Cool two chips on the underside of a drone's video board, above the vents in its belly.
- Datum: the processor's centre on the board's underside; x left, y aft, depth downward (mm).
- Processor: 10 × 10, 0.9 high, 1.5 W. Radio chip: 7 × 7, 0.9 high, 2 W, centred at (3, 16).
- Each chip carries a soft thermal pad 1.0 thick, 3 W/mK, to be squeezed by a quarter.
- Screw holes of 1.7 in the board at (±11.2, -6) and (5.6, 24.8); the screws come from above.
- Card socket: x -19.4 to -5.6, y 7.8 to 22.2, 1.8 deep.
- Other parts bound the space at y -19 and y 29.5. The vents begin 5.8 below the board, the hull's sides 17 from the middle.
- No fan. Every gram counts.
- 60,000 a year.

The sink must touch two chips, stand off the board at three points and dodge a card socket. An extrusion would need all of that machined, so at this volume it is die-cast in A380, then drilled and tapped M1.6.

A 1.2 mm plate lies 1.65 mm below the board: 0.9 of chip and 0.75 of squeezed pad. The pads then cost 1.5 × 0.00075 / (3 × 0.0001) = 4 K at the processor and 10 K at the radio. The socket is 1.8 deep and would hit the plate, so that corner is cut away.

Ten fins at 2.8 mm pitch point down at the vents and end 5.3 mm below the board, 0.5 clear of them. They are 1.25 thick at the root with 2° of draft, and 2.45 high. They add about 1,870 mm² to a plate of 1,000 mm².

The three screw posts stand between fins and merge with them, which gives the threads their length. The whole weighs about 6 g. In still air, at about 10 W/m²K, its 2,870 mm² shed 0.029 W/K. The full 3.5 W would put it some 120 K above the air in the hull, less what the board carries off: too hot for the chips. The sink cannot cool them at full power on the ground, so the firmware's designer is asked to hold the two chips to 1 W together, or 35 K, while the rotors stand still. Chip temperature in still air, and at full power in hover, is to be tested.

The part in CadQuery (millimetres):

```python
"""Heat sink. Die-cast: a plate under processor and radio, cut away for the card socket, with fins toward the vents; z = 0 is the board's underside, z points up, and the processor's centre is at x = 0, y = 18."""

import math
import cadquery as cq

CARD_Y = (25.8, 40.2)
VIDEO_Z = 11.4
SINK_Y, SINK_LOW, SINK_BASE, SINK_DRAFT, SINK_SCREWS = (1.0, 45.0), 6.1, 1.2, 2.0, [(11.2, 12.0), (-11.2, 12.0), (5.6, 42.8)]
SINK_FINS, FIN_PITCH, FIN_THICK = 10, 2.8, 1.25
CHIP_THICK = 0.9
THERMAL_GAP = 0.75
MOTOR_SCREW = 1.6


def post(at, start, end, d, draft):
    """A boss or core pin, d across at start and narrowing toward end."""
    length = abs(end - start)
    cone = cq.Solid.makeCone(
        d / 2,
        d / 2 - length * math.tan(math.radians(draft)),
        length,
        cq.Vector(at[0], at[1], start),
        cq.Vector(0, 0, math.copysign(1, end - start)),
    )
    return cq.Workplane(obj=cone)


def rib(xs, ys, start, end, draft):
    """A downward rib between two x and two y, narrowing from start to end."""
    (x0, x1), (y0, y1) = sorted(xs), sorted(ys)
    return (
        cq.Workplane("XY", origin=(0, 0, -start))
        .center((x0 + x1) / 2, (y0 + y1) / 2)
        .rect(x1 - x0, y1 - y0)
        .extrude(start - end, taper=draft)
        .mirror("XY")
    )


face, low, half = -CHIP_THICK - THERMAL_GAP, SINK_LOW - VIDEO_Z, (SINK_FINS - 1) * FIN_PITCH / 2 + FIN_THICK / 2
step_x, step_y, root = -1.5 * FIN_PITCH - FIN_THICK / 2, CARD_Y[0] - 0.4, face - SINK_BASE

sink = (
    cq.Workplane("XY", origin=(0, 0, root))
    .polyline([(-half, SINK_Y[0]), (half, SINK_Y[0]), (half, SINK_Y[1]), (step_x, SINK_Y[1]), (step_x, step_y), (-half, step_y)])
    .close()
    .extrude(SINK_BASE, taper=SINK_DRAFT)
)
for x in [(k - (SINK_FINS - 1) / 2) * FIN_PITCH for k in range(SINK_FINS)]:
    sink = sink.union(rib((x - FIN_THICK / 2, x + FIN_THICK / 2), (SINK_Y[0], SINK_Y[1] if x > step_x else step_y), root, low, SINK_DRAFT))
for at in SINK_SCREWS:
    for end in (0, low):
        sink = sink.union(post(at, root, end, MOTOR_SCREW + 2.3, SINK_DRAFT))
sink = sink.cut(cq.Workplane("XY").pushPoints(SINK_SCREWS).circle(MOTOR_SCREW / 2).extrude(low))

result = sink
```
